Behind the louvred door of a compressor's electrical bay, a washable filter mat, 400 mm wide and 280 mm high, must be held along its left and right edges by a pair of equal parts. From the mat's centre, M5 studs stand 190 mm to either side at heights of +100 and -100 mm; each has a shoulder level with the mat's inner face and 12 mm of thread beyond it, and takes a knurled nut with a 10 mm seat. The mat rests on a foam rim 20 mm wide, which these parts press from 14 to 12 mm, the cooling fan can pull it inward with at most 220 Pa, service staff remove it by hand in a dusty shop, and 400 of these parts are used a year.

A flat strip is enough, provided that it covers the rim and not the filtering area. It is therefore 20 mm wide, like the rim, and 280 mm long, like the mat. I cut it by laser from 2 mm galvanised DX51D, which needs no paint.

The draught pulls with 220 Pa x 0.4 m x 0.28 m = 25 N, or about 12 N on each strip. Between studs 200 mm apart that bends it with 12 x 200 / 8 = 300 Nmm. Over a section modulus of 13.3 mm³ this makes 23 MPa, far below yield. The pressed rim pushes on the strip too, but its foam goes slack once the strip has bowed by the 2 mm of squeeze. Such a bow takes 48 x 210000 MPa x 2 mm x 1 mm / (5 x (200 mm)²) = 101 MPa, so the two together reach about 125 MPa at most, still below yield.

Two 6.6 mm holes fit over the M5 studs with 1.6 mm of play, so the strip slips on even if the studs stand slightly out of place. The nut's 10 mm seat still covers the hole. With 2 mm of steel on the shoulder, 10 mm of thread is left for the nut. The corners are rounded to 3 mm for bare hands. That is not enough by itself, as the laser leaves the edges sharp all round. I therefore have each strip deburred after cutting, all round and by about 0.3 mm on both faces. This bares a narrow line of steel, which the zinc beside it protects as it does the cut edge.

CAD program (build123d, mm):

```python
"""Door mat bar, drawn about its own centre, which lies 190 mm to the side of the mat's; z = 0 is the face on the mat."""

from collections import namedtuple
from functools import cache
from build123d import *

EDGE_R = 3
Mat = namedtuple("Mat", "w h bars stud_pitch")
INLET_MAT, DOOR_MAT = Mat(680, 660, 3, 440), Mat(400, 280, 2, 200)
MAT_BAR_W = 20
MAT_BAR_T = 2
CLEAR = {4: 4.5, 5: 5.5, 6: 6.6, 8: 9, 10: 11, 12: 13.5, 16: 17.5}
HOME = Location()


def raised(places, height):
    return [p * Pos(0, 0, height) for p in places]


def grid(dx, dy, place=HOME):
    """The corners of a rectangle, or the ends of a line if one side is 0."""
    return [place * Pos(x, y) for x in sorted({-dx / 2, dx / 2}) for y in sorted({-dy / 2, dy / 2})]


CUT = Mode.SUBTRACT


def rod(d, start, end, *places, mode=Mode.ADD):
    """A cylinder along the z of each place."""
    with Locations(*raised(places or [HOME], (start + end) / 2)):
        Cylinder(d / 2, end - start, mode=mode)


def bore(d, start, end, *places):
    rod(d, start, end, *places, mode=CUT)


def pierce(d, *places):
    """Holes through the sheet that lies at each place."""
    bore(d, -8, 8, *places)


def pad(w, h, r, start, end, place=HOME, mode=Mode.ADD, taper=0):
    """A rounded rectangle, extruded along the z of the place."""
    with BuildSketch(Plane(place).offset(start)) as outline:
        RectangleRounded(w, h, r)
    extrude(outline.sketch, end - start, mode=mode, taper=taper)


@cache
def make_mat_bar(mat=INLET_MAT):
    """These hold a filter mat against the fan's draught; they come off by hand to wash it."""
    with BuildPart() as part:
        pad(MAT_BAR_W, mat.h, EDGE_R, 0, MAT_BAR_T)  # deburred all round after cutting, by about 0.3 on both faces
        pierce(CLEAR[6], *grid(0, mat.stud_pitch))
    return part.part


result = make_mat_bar(DOOR_MAT)
```
